- Holds a magnet under a servo's output shaft, where a fixed encoder reads the angle.
- Datum: the shaft's lower end; distances run downward from it.
- Shaft: steel, and hollow from end to end. The hole is 4.0 mm for the first 4.6, then 3.8 and less; its top opens outside the case, where the horn's screw goes in.
- Magnet: disc 4 x 2 mm, magnetised across. Its field must not be drawn off into the shaft.
- Encoder: top face 8.65 mm below the datum, on the axis; it wants about 1 mm of air.
- The shaft is lifted out upward with this part on it, through a 6 mm bearing bore.
- Turns at 142 rpm and carries no load but its own and the magnet's weight.
- Up to 70 °C, with grease above it.
- One for each of 1,500 servos a year.

Distance and a non-magnetic material keep the steel shaft out of the magnet's field, so the carrier is 6061-T6 aluminium.

- The head is 7.6 mm long. It puts the magnet's face 1.05 mm from the encoder and leaves 5.6 mm of aluminium between magnet and shaft.
- It is 5.8 mm across, so it passes through the 6 mm bearing when the shaft is lifted out.
- The stem is 3.97 mm by 4, with 0.03 mm of room for retaining compound. A press fit would swell the shaft's thin end inside its bearing. The bond also shuts the hollow shaft, so damp and dirt that get past the horn's screw stay off the encoder.
- The pocket is 4.1 mm by 2 deep, so the magnet sits flush and is glued. Its angle is free, since the encoder's zero is set at calibration.

Stem and head are turned from bar in one chucking, and the pocket in a second. Both ends have 0.2 mm chamfers.

The model, in CadQuery:

```python
"""Magnet carrier. Not magnetic, so that the steel shaft stays out of the encoder's field. It passes through the lower bearing, so the shaft lifts out with it.

z = 0 is the head's lower face, 7.6 below the shaft's lower end, and z runs up. Names that end in _Z are heights above the servo's base."""

import cadquery as cq

SMALL_LEAD_IN = 0.2
WELL_Z = 28.8
BEARING_W = 3
SHAFT_Z = WELL_Z - BEARING_W
MAGNET_H = 2
MAGNET_Z = 18.2
MAGNET_POCKET_D = 4.1
CARRIER_D = 5.8
STEM_D = 4
STEM_L = 4
BOND_GAP = 0.03

head = SHAFT_Z - MAGNET_Z
carrier = (
    cq.Workplane("XY")
    .circle(CARRIER_D / 2)
    .extrude(head)
    .faces(">Z")
    .workplane()
    .circle((STEM_D - BOND_GAP) / 2)
    .extrude(STEM_L)
    .faces("<Z or >Z")
    .edges()
    .chamfer(SMALL_LEAD_IN)
    .faces("<Z")
    .workplane()
    .hole(MAGNET_POCKET_D, MAGNET_H)
)

result = carrier
```
